The front end of a welding robot's forearm: it carries the wrist and lets the torch cable out. Datum is the wrist centre; x runs back along the forearm, y to the drive side, z up; mm.

- Forearm tube: face at x 438, centring bore 138, four M6 on a 166 circle, a 4 mm dowel 78 off the axis.
- Wrist reducer: axis along y through the datum, seat at y 80, spigot 60, twelve M3 on 81.
- The wrist hangs from it and turns −45° to +225°. Its cheek reaches out to y 60; its gearcase, 138 and more from the axis, to y 62.
- Its motor, 60 square and 97 long, drives it by a belt in the plane y 98.5.
- A cover closes the belt's side, on eight M4.
- Three leads, 8, 5 and 5 thick, come through the tube to the belt's side: one for this motor, two on to the wrist by two clips (an M3 each) and a cassette (two M4).
- Torch cable: 26 thick, arrives along x. It needs a bend of 3.5 diameters or more, also with the wrist turned up.
- Load: 650 N at the wrist centre in any direction.
- Every kilogram here loads three joints.
- Spatter and knocks; 400 a year, tooling below €15,000.

The cable wants the middle, so the wrist is held from one side only. A side member runs forward from the tube's end as an open trough: a 7 mm web, 10 mm walls and a milled rim at y 104. The belt lies inside it. The web's face is at y 63, 3 mm clear of the wrist's turning cheek. The widest part of the gearcase stays at least 20 mm below or above the member over the whole range.

The motor lies crosswise in the belly, 330 mm behind the wrist and 58 mm below the cable's axis, where its weight acts on a shorter lever. A wall of 92 mm radius covers it. With the wrist turned up the cable bends over that wall, its middle on a radius of 92 + 13 = 105 mm or four diameters, and a thick bead rounds the lip of the mouth.

At the tube, 650 N × 0.438 m = 285 N m puts at most 285 / 0.166 = 1.7 kN on one M6, which is little for that size.

A356 keeps it light. Sand casting between side cores forms trough, mouth and motor pocket in one piece, and milling from three sides finishes the seats.

The part in CadQuery (millimetres):

```python
"""Wrist carrier. The origin lies 1,040 behind the wrist centre: x here is the brief's x less 1,040; y and z are the same. J5 is the wrist's joint."""

import math
import cadquery as cq

PITCH = {3: 0.5, 4: 0.7, 5: 0.8, 6: 1, 8: 1.25, 10: 1.5, 12: 1.75, 16: 2}
DRILL_ANGLE = 140
DRAFT = math.tan(math.radians(1.2))
SLOT_PLAY = 0.02
PLANES = {"X": cq.Plane.named("YZ"), "Y": cq.Plane.named("ZX"), "Z": cq.Plane.named("XY")}
CENTRE = (0, 0)


class Screws:
    """A pattern of screws. level: the tapped face"""

    def __init__(self, side, level, points, size, length, grip):
        self.side, self.level, self.points = side, level, points
        self.size, self.length, self.grip = size, length, grip


def polar(r, angle, at=CENTRE):
    return at[0] + r * math.cos(math.radians(angle)), at[1] + r * math.sin(math.radians(angle))


def circle_of(count, d, start=0, at=CENTRE):
    return [polar(d / 2, start + 360 * k / count, at) for k in range(count)]


def grid(us, vs):
    return [(u, v) for u in us for v in vs]


def disc(d, at=CENTRE):
    return [(*at, d / 2)]


def oblong(u0, u1, v0, v1, r):
    return [(u0 + r, v0 + r, r), (u1 - r, v0 + r, r), (u1 - r, v1 - r, r), (u0 + r, v1 - r, r)]


def grown(outline, by):
    return [(u, v, r + by) for u, v, r in outline]


def slot(at, d, travel, angle):
    return [(*polar(way * travel / 2, angle, at), d / 2) for way in (-1, 1)]


def sign(side):
    return -1 if side[0] == "-" else 1


def on(side, level=0, at=CENTRE, turn=0):
    """The place on a face that looks to that side, with z pointing out of it."""
    plane = PLANES[side[-1]]
    face = cq.Plane(plane.toWorldCoords((*at, level)), plane.xDir, plane.zDir * sign(side))
    return cq.Location(face) * cq.Location(cq.Vector(0, 0, 0), cq.Vector(0, 0, 1), turn)


def tapped(s, depth=None):
    return s.side, s.level, s.points, s.size, depth or math.ceil(s.length - s.grip + 2 * PITCH[s.size])


FOREARM = 1040
J5_AT = (0, -FOREARM)
STOCK = 3  # left on cast faces for machining
PLATE = 4.76
GASKET_GAP = 1
NOTCH_WIDTH, NOTCH_LENGTH = 6, 10  # J2 to J6 are at zero when one key lies in the notches of both links
NOTCH_FLOOR = 50
MOTOR_CIRCLE = 70
MOTOR_LENGTH = 97
LIMITER = 4  # length of the steel sleeve round each screw that clamps plastic
TUBE_R = 75
TUBE_END = -602
TUBE_SPIGOT = 138
LUG_THICK = 20
LUGS = circle_of(4, 166, 45)
LUG_OUTLINE = [(*at, 10) for at in LUGS]
TUBE_SCREWS = Screws("+X", TUBE_END, LUGS, 6, 35, LUG_THICK)
SMALL_DOWEL = 4
TUBE_DOWEL_ANGLE = 52
TUBE_DOWEL = polar(78, TUBE_DOWEL_ANGLE)
TRUNK_ROWS = [(-880, 68, 92, -40, 40, (3, 3), 0), (-830, 52, 94, -58, 50, (2.6, 3), 0), (-790, 20, 96, -78, 58, (2.3, 3), 0), (-750, -30, 96, -99, 68, (2, 3.2), 0),
              (-715, -60, 92, -103, 74, (2, 3.2), 0), (-680, -74, 84, -98, 76, (2, 2.8), 0), (-645, -76, 77, -80, 76, (2, 2.2), 0), (-612, -76, 76, -76, 76, (2, 2), 0)]
MEMBER_OUTLINE = [(*J5_AT, 54), (40, -678, 30), (-76, -678, 30), (-76, -736, 30), (-130, -830, -60)]
MEMBER_IN, MEMBER_WEB, MEMBER_RIM, MEMBER_WALL = 63, 70, 104, 10
J5_CASE_D = 90
J5_PILOT = 60
J5_SEAT = 80
J5_WALL = 90
J5_CASE_SCREWS = Screws("-Y", J5_SEAT, circle_of(12, 81, 15, J5_AT), 3, 20, 11.5)
J5_MOTOR_AT = (-58, -710)
J5_MOTOR_SEAT = 86
J5_POCKET = oblong(*[middle + way * 32 for middle in J5_MOTOR_AT for way in (-1, 1)], 13)
J5_PLATE_SCREWS = Screws("+Y", J5_MOTOR_SEAT, [(-68, -751), (-36, -669)], 4, 12, PLATE)
J5_MOTOR_SCREWS = circle_of(4, MOTOR_CIRCLE, 45, J5_MOTOR_AT)
J5_PLATE_OUTLINE = [(*at, 7) for at in (J5_MOTOR_SCREWS[0], J5_PLATE_SCREWS.points[1], *J5_MOTOR_SCREWS[1:3], J5_PLATE_SCREWS.points[0], J5_MOTOR_SCREWS[3])]
CLIP_SCREWS = Screws("+Y", 79, grid((4,), (-785, -885)), 3, 8, 1.6)
SADDLE_AT, SADDLE_R = (-110, J5_MOTOR_AT[1]), 92  # the wall over the J5 motor; the torch cable bends over it when the wrist is turned up
J5_LEAD_WAY = oblong(-76, -49, -690, -661, 5)
LEAD_WAY_D = 28
LEAD_WAY_AT = (-2, -690)
BELT_PORT = (16, -955)
MOUTH_BEAD, MOUTH_BEAD_PATH = 14, [(-738, 34, 60), (-706, -4, 69), (-674, -34, 62), (-660, -56, 42), (-657, -68, 18), (-661, -72, -7), (-673, -68, -36), (-697, -57, -58), (-720, -42, -71), (-740, -24, -74), (-761, -4, -65), (-784, 22, -48), (-800, 48, -38), (-808, 78, -34)]
CASSETTE_FEET = (52, 70)
J5_BELT_ANGLE = math.degrees(math.atan2(J5_MOTOR_AT[1] - J5_AT[1], J5_MOTOR_AT[0]))
CASSETTE_SCREWS = Screws("+Y", MEMBER_RIM, [polar(r, J5_BELT_ANGLE, J5_AT) for r in CASSETTE_FEET], 4, 10, LIMITER)
CASSETTE_RIB = [(*at, 6) for at in CASSETTE_SCREWS.points]  # inside the belt's loop
BELT_COVER_FLANGE = 5
BELT_COVER_SCREWS = Screws("+Y", MEMBER_RIM, [(0, -1089), (49.5, -1030), (57, -860), (64.5, -690), (-24, -653), (-101, -707), (-63, -850), (-50, -1030)], 4, 12, GASKET_GAP + BELT_COVER_FLANGE)


def section(x, y0, y1, z0, z1, n, mid, slope):
    """The outline across X at x: y0 to y1 wide at height mid, z0 to z1 high. n: 2 an ellipse, 3 full, 6 nearly square; (above, below). Both halves lean in from mid by slope, the draft."""
    y, half, edges = (y0 + y1) / 2, (y1 - y0) / 2, []
    for high, power in zip((z1 - mid, z0 - mid), n):
        lean = min(slope * abs(high), 0.6 * half)
        turns = [k * math.pi / 400 for k in range(401)]
        rise = [abs(math.sin(t)) ** (2 / power) if 0 < k < 400 else 0 for k, t in enumerate(turns)]
        fine = [cq.Vector(x, y + (half - lean * r) * math.copysign(abs(math.cos(t)) ** (2 / power), math.cos(t)), mid + high * r) for t, r in zip(turns, rise)]
        run = [0]
        for a, b in zip(fine, fine[1:]):
            run.append(run[-1] + (b - a).Length)
        points = [fine[0]]
        for k in range(1, 12):
            s = run[-1] * k / 12
            i = max(j for j, length in enumerate(run) if length <= s)
            points.append(fine[i] + (fine[i + 1] - fine[i]) * ((s - run[i]) / (run[i + 1] - run[i])))
        points.append(fine[-1])
        ways = [cq.Vector(0, -lean, way * high).normalized() * (run[-1] / 12) for way in (1, -1)]
        edges.append(cq.Edge.makeSpline(points, tangents=ways, parameters=list(range(13)), scale=False))
    return cq.Wire.assembleEdges(edges)


def even(rows):
    """Rows at even steps, on curves that pass through the given ones and never overshoot them: a loft through uneven sections bulges."""
    flat = [(*r[:5], *r[5], r[6]) for r in rows]
    steps = [math.hypot(b[0] - a[0], max(abs(v - u) for u, v in zip(a[1:5], b[1:5]))) for a, b in zip(flat, flat[1:])]
    rates = [[(v - u) / h for u, v in zip(a, b)] for a, b, h in zip(flat, flat[1:], steps)]
    slopes = [rates[0], *([2 * p * q / (p + q) if p * q > 0 else 0 for p, q in zip(a, b)] for a, b in zip(rates, rates[1:])), rates[-1]]
    out, count = [], 16
    for i in range(count):
        s, k = i * sum(steps) / (count - 1), 0
        while k < len(steps) - 1 and s > steps[k]:
            s, k = s - steps[k], k + 1
        t, h = s / steps[k], steps[k]
        r = [(1 + 2 * t) * (1 - t) ** 2 * a + t * (1 - t) ** 2 * h * p + t * t * (3 - 2 * t) * b + t * t * (t - 1) * h * q for a, b, p, q in zip(flat[k], flat[k + 1], slopes[k], slopes[k + 1])]
        out.append((*r[:5], (r[5], r[6]), r[7]))
    return out


def flowing(rows):
    """A smooth solid along X through rows (x, y0, y1, z0, z1, fullness, parting)."""
    return cq.Solid.makeLoft([section(*row, 1.5 * DRAFT) for row in even(rows)])


def tangents(outline):
    """The straight from each corner of an outline to the next."""
    lines = []
    for (u0, v0, r0), (u1, v1, r1) in zip(outline, outline[1:] + outline[:1]):
        normal = math.degrees(math.atan2(v1 - v0, u1 - u0) - math.acos((r0 - r1) / math.hypot(u1 - u0, v1 - v0)))
        lines.append((polar(r0, normal, (u0, v0)), polar(r1, normal, (u1, v1))))
    return lines


def figure(axis, level, outline):
    sketch = cq.Workplane(PLANES[axis[-1]]).workplane(offset=level)
    if len(outline) == 1:
        u, v, r = outline[0]
        return sketch.moveTo(u, v).circle(r)
    lines = tangents(outline)
    sketch = sketch.moveTo(*lines[0][0])
    for (_, end), (following, _) in zip(lines, lines[1:] + lines[:1]):
        sketch = sketch.lineTo(*end)
        if math.dist(end, following) > 1e-6:
            sketch = sketch.tangentArcPoint(following, relative=False)
    return sketch.close()


def slab(axis, outline, start, end):
    return figure(axis, min(start, end), outline).extrude(abs(end - start))


def slanted(axis, outline, level, length, way):
    face = cq.Face.makeFromWires(figure(axis, level, outline).val())
    return cq.Solid.extrudeLinear(face, cq.Vector(*way).normalized() * length)


def rod(axis, d, start, end, at=CENTRE):
    return slab(axis, disc(d, at), start, end)


def revolved(profile):
    """A solid about z from points (radius, z) or (radius, z, fillet)."""
    face = cq.Face.makeFromWires(cq.Wire.makePolygon([cq.Vector(p[0], 0, p[1]) for p in profile], close=True))
    for r, z, radius in (p for p in profile if len(p) == 3):
        corner = min(face.Vertices(), key=lambda v: (v.Center() - cq.Vector(r, 0, z)).Length)
        face = face.fillet2D(radius, [corner])
    return cq.Solid.revolve(face, 360, cq.Vector(0, 0, 0), cq.Vector(0, 0, 1))


def turned(profile, place):
    return revolved(profile).moved(place)


def drill_point(d):
    return d / 2 * math.tan(math.radians(90 - DRILL_ANGLE / 2))


def pilot(size, depth):
    """Diameter and depth of the drilled hole."""
    return round(size - PITCH[size] + 0.01, 1), depth + 2 * PITCH[size]


def drilled(body, patterns):
    for side, level, points, size, depth in patterns:
        d, deep = pilot(size, depth)
        tool = revolved([(0, 0), (size / 2, 0), (size / 2, -depth), (d / 2, -depth), (d / 2, -deep), (0, -deep - drill_point(d))])
        body = body.cut(cq.Compound.makeCompound([tool.moved(on(side, level, at)) for at in points]))
    return body


def machined(body, cuts):
    for side, outline, top, floor, lead in cuts:
        body = body.cut(slab(side, outline, top, floor))
        if lead:
            u, v, r = outline[0]
            body = body.cut(turned([(0, 0), (r + lead, 0), (r - 1, -lead - 1), (0, -lead - 1)], on(side, top, (u, v))))
    return body


def notch(side, level, angle, at=CENTRE, depth=NOTCH_LENGTH):
    """The zero notch of an axis, open to the rim."""
    return side, slot(polar(NOTCH_FLOOR + NOTCH_WIDTH / 2 + 7, angle, at), NOTCH_WIDTH, 14, angle), level, level - sign(side) * depth, 0


def dowel_slot(side, level, at, angle, d=SMALL_DOWEL):
    """A dowel beside a spigot only clocks the piece, so its hole is long toward the spigot."""
    return side, slot(at, d + SLOT_PLAY, 1, angle), level, level - sign(side) * (1.5 * d + 1), 0


BELT_ROOM = grown(MEMBER_OUTLINE, -MEMBER_WALL)
# side, outline, top, floor, lead
CARRIER_CUTS = [
    ("+Y", grown(MEMBER_OUTLINE, 4), MEMBER_RIM + STOCK, MEMBER_RIM, 0),  # rim
    ("+Y", grown(CASSETTE_RIB, 5), MEMBER_RIM + STOCK, MEMBER_RIM, 0),  # cassette seat
    ("+Y", grown(J5_PLATE_OUTLINE, 3), MEMBER_RIM, J5_MOTOR_SEAT, 0),  # motor plate seat
    ("-Y", disc(J5_CASE_D + 1, J5_AT), MEMBER_IN - 1, J5_SEAT, 0),  # recess for the reducer
    ("-Y", disc(J5_PILOT, J5_AT), J5_SEAT, J5_WALL + 1, 0.5),  # reducer spigot
    ("+X", disc(192), TUBE_END + STOCK, TUBE_END, 0),  # rear face
    ("+X", disc(TUBE_SPIGOT), TUBE_END, TUBE_END - 5, 0.5),  # seat of the centring ring
    dowel_slot("+X", TUBE_END, TUBE_DOWEL, TUBE_DOWEL_ANGLE),
    notch("-Y", MEMBER_IN, 270, J5_AT),
]
# side, level, points, size, depth
CARRIER_HOLES = [tapped(BELT_COVER_SCREWS), tapped(CASSETTE_SCREWS), tapped(J5_PLATE_SCREWS), tapped(TUBE_SCREWS)]
CARRIER_JIG_HOLES = [tapped(J5_CASE_SCREWS, depth=12), tapped(CLIP_SCREWS),
                     ("-Y", MEMBER_IN, [BELT_PORT], 6, 10)]  # port for the belt's tension gauge


def saddle():
    """Spares the wall over the J5 motor from a room that is being built."""
    return turned([(0, -60), (SADDLE_R - 50, -60), (SADDLE_R, -20, 16), (SADDLE_R, MEMBER_WEB), (0, MEMBER_WEB)], on("Y", 0, SADDLE_AT, 180))


def carrier_form():
    member = slab("Y", MEMBER_OUTLINE, MEMBER_IN, MEMBER_RIM + STOCK).faces("<Y").edges().fillet(6)

    lip = [(-930, -140, 0), (-625, -140, 0), (-625, -84, 0), (-670, 22, -100), (-850, -4, 70), (-930, 66, 0)]
    mouth = (
        cq.Workplane(obj=slanted("Z", lip, -44, 140, (0.3, 0, 1)))  # the slanted lip of the cable mouth
        .union(slanted("Y", [(2, -722, 52), (70, -850, 10), (-40, -850, 10)], -90, 104, (0.3, 1, 0.14)))
        .union(slab("Z", [(-800, -90, 0), (-672, -90, 0), (-712, -60, 40), (-770, 38, 0), (-800, 38, 0)], 14, 90))
        .union(slab("Y", [(-28, -672, 0), (-30, -731, 38), (-28, -812, 0)], -90, 20))  # down to the bead
        .cut(saddle())
    )

    rim = cq.Edge.makeSpline([cq.Vector(*p) for p in MOUTH_BEAD_PATH])
    bead = cq.Workplane(cq.Plane(rim.startPoint(), None, rim.tangentAt(0))).circle(MOUTH_BEAD / 2).sweep(rim)

    part = cq.Workplane(obj=flowing(TRUNK_ROWS)).cut(mouth).union(bead).union(member)
    for room in (J5_POCKET, J5_LEAD_WAY):
        part = part.union(slab("Y", grown(room, 5), 0, MEMBER_WEB))
    return (
        part
        .union(slab("X", oblong(-80, -60, -44, 2, 3), TUBE_END - 34, TUBE_END - 10))  # flat pad behind the cable mouth
        .union(slab("X", LUG_OUTLINE, TUBE_END - LUG_THICK - 4, TUBE_END + STOCK))
        .union(rod("X", 2 * TUBE_R + 4, TUBE_END - 14, TUBE_END + STOCK))
    )


def carrier_rooms():
    tunnel = (
        cq.Workplane("YZ").workplane(offset=-900).moveTo(-3, 13).ellipse(63, 51).extrude(270)
        .union(turned([(0, -668), (44, -668), (62, -644), (62, TUBE_END + 10), (0, TUBE_END + 10)], on("X")))
        .cut(saddle())
    )

    part = (
        slab("Y", BELT_ROOM, MEMBER_WEB, MEMBER_RIM + 10)
        .cut(rod("Y", 104, MEMBER_IN, J5_WALL, J5_AT))
        .cut(slab("Y", oblong(-110, -21, -761, -640, 8), MEMBER_IN, J5_MOTOR_SEAT + STOCK))
    )
    for at in CLIP_SCREWS.points:
        part = part.cut(rod("Y", 12, MEMBER_IN, CLIP_SCREWS.level, at))
    return (
        part
        .cut(slab("Y", CASSETTE_RIB, MEMBER_IN, MEMBER_RIM + STOCK))
        .union(slab("Y", J5_POCKET, J5_MOTOR_SEAT - MOTOR_LENGTH - 2, MEMBER_RIM))
        .union(slab("Y", [(*at, 7.5) for at in J5_MOTOR_SCREWS], MEMBER_WEB + 2, MEMBER_RIM))  # room for its flange
        .union(slab("Y", oblong(-66, -44, -782, -762, 9), 34, MEMBER_RIM))
        .union(turned([(0, MEMBER_IN - 2), (J5_CASE_D / 2 - 2, MEMBER_IN - 2), (J5_CASE_D / 2 - 2, J5_SEAT - 2, 3), (J5_PILOT / 2 - 2, J5_SEAT - 2), (J5_PILOT / 2 - 2, MEMBER_RIM), (0, MEMBER_RIM)], on("Y", 0, J5_AT)))
        .union(slab("Y", J5_LEAD_WAY, -8, MEMBER_RIM))
        .union(rod("Y", LEAD_WAY_D, 40, MEMBER_RIM, LEAD_WAY_AT))
        .union(tunnel)
    )


part = carrier_form().cut(carrier_rooms())
part = machined(part, CARRIER_CUTS)
part = drilled(part, CARRIER_HOLES + CARRIER_JIG_HOLES)

result = part
```
